- This piece closes the clamp over four 5 mm thick arm roots at the centre of a quadcopter frame and carries the flight boards.
- Datum: frame centre, mm.
- Arm screws at (±24.2, ±18.3) and board screws on a 30.5 square thread into M3 press nuts. The nuts need 4.2 holes and have a 5.4 flange on top and a shank 1.9 long. The board screws come from below: their heads pass 6 holes in the bottom plate and seat on this plate's underside, in slots in the arm roots.
- Standoffs, 5 in diameter with a 4.4 end face, stand on top at (±17.8, ±30), with M3 screws through.
- A second board pattern is a 20 square with 4 holes. Wires pass at (0, ±7.7), also 4.
- Each arm or standoff screw pulls up to 1,330 N. Thrust is 18 N an arm, upward, at a motor 127 from the centre.
- The arms must lie flat against its underside.
- Outdoor use; 800 a year.

The arms push up against this plate and eight nuts pull down on it, so its faces matter more than its edges. I rout it from 2 mm phenolic laminate. That is just thicker than the nut's 1.9 mm shank, so no nut stands proud underneath and the arms lie flat. The board screws' heads do stand proud there, but in the arms' slots.

The outline covers only the clamp, about 59 × 72 mm, with a waist at each side and a notch at each end. At the arm screws 2.4 mm of laminate remains between nut hole and edge, and the 5.4 mm flange still lands fully on the plate.

The tightest spot is under a standoff. A 4.4 mm face over a 3.2 mm hole leaves 7.2 mm², so 1,330 N gives 186 MPa. A chamfer would cut into that ring. The four standoff holes and eight nut holes therefore keep square edges. Settling of the laminate there is still to be tested.

CAD program (FreeCAD, mm):

```python
"""Middle plate. The holes under the press nuts and standoffs keep square edges, so that these bear on their whole faces."""

import FreeCAD as App
import Part
from FreeCAD import Vector

MIDDLE_T = 2
M3_CLEAR = 3.2
OUTER_R = 0.8
INNER_R = 1.2
STACK_PATTERN, SMALL_STACK_PATTERN = 30.5, 20  # flight controller patterns
STANDOFF_AT = (17.8, 30)
ARM_NUT_AT = (24.2, 18.3)
WIRE_HOLE_D, WIRE_HOLE_Y = 4, 7.7  # the small stack's holes have this size too
NUT_HOLE_D = 4.2
CLAMP_WAIST, CLAMP_SHOULDER, CLAMP_CORNER, CLAMP_END = (19, 5.8), (29.4, 16.5), (24.3, 34.6), (19.2, 36)
CLAMP_SIDE = [CLAMP_WAIST, CLAMP_SHOULDER, CLAMP_CORNER]
MIDDLE_QUARTER = [*CLAMP_SIDE, CLAMP_END, (5.6, 27.2)]


def both_sides(half):
    """The corners of an outline that is symmetric in x."""
    return [*half, *[(-x, y) for x, y in reversed(half) if x]]


def flipped(corners, sx=1, sy=1):
    return [(sx * x, sy * y) for x, y in corners]


def four(x, y):
    return [(x, y), (-x, y), (-x, -y), (x, -y)]


def square(pitch):
    return four(pitch / 2, pitch / 2)


def round_corners(solid, quarter, radius):
    """Round the upright edges at the given corners and at their mirror images."""
    points = [Vector(x, y, MIDDLE_T / 2) for corner in quarter for x, y in four(*corner)]
    edges = [e for e in solid.Edges if any(e.CenterOfMass.distanceToPoint(p) < 0.001 for p in points)]
    return solid.makeFillet(radius, edges)


def holes(diameter, places):
    return [Part.makeCylinder(diameter / 2, MIDDLE_T, Vector(x, y, 0)) for x, y in places]


NUT_HOLES = four(*ARM_NUT_AT) + square(STACK_PATTERN)
WIRE_HOLES = square(SMALL_STACK_PATTERN) + [(0, WIRE_HOLE_Y), (0, -WIRE_HOLE_Y)]

corners = both_sides([*flipped(MIDDLE_QUARTER, sy=-1)[::-1], *MIDDLE_QUARTER])
outline = Part.makePolygon([Vector(x, y, 0) for x, y in corners + corners[:1]])
plate = Part.Face(outline).extrude(Vector(0, 0, MIDDLE_T))

# the waist and the notch at the end point in, the corners between them point out
plate = round_corners(plate, MIDDLE_QUARTER[1:-1], OUTER_R)
plate = round_corners(plate, [MIDDLE_QUARTER[0], MIDDLE_QUARTER[-1]], INNER_R)

plate = plate.cut(
    holes(NUT_HOLE_D, NUT_HOLES)
    + holes(M3_CLEAR, four(*STANDOFF_AT))
    + holes(WIRE_HOLE_D, WIRE_HOLES)
)

result = plate
Part.show(result)
```
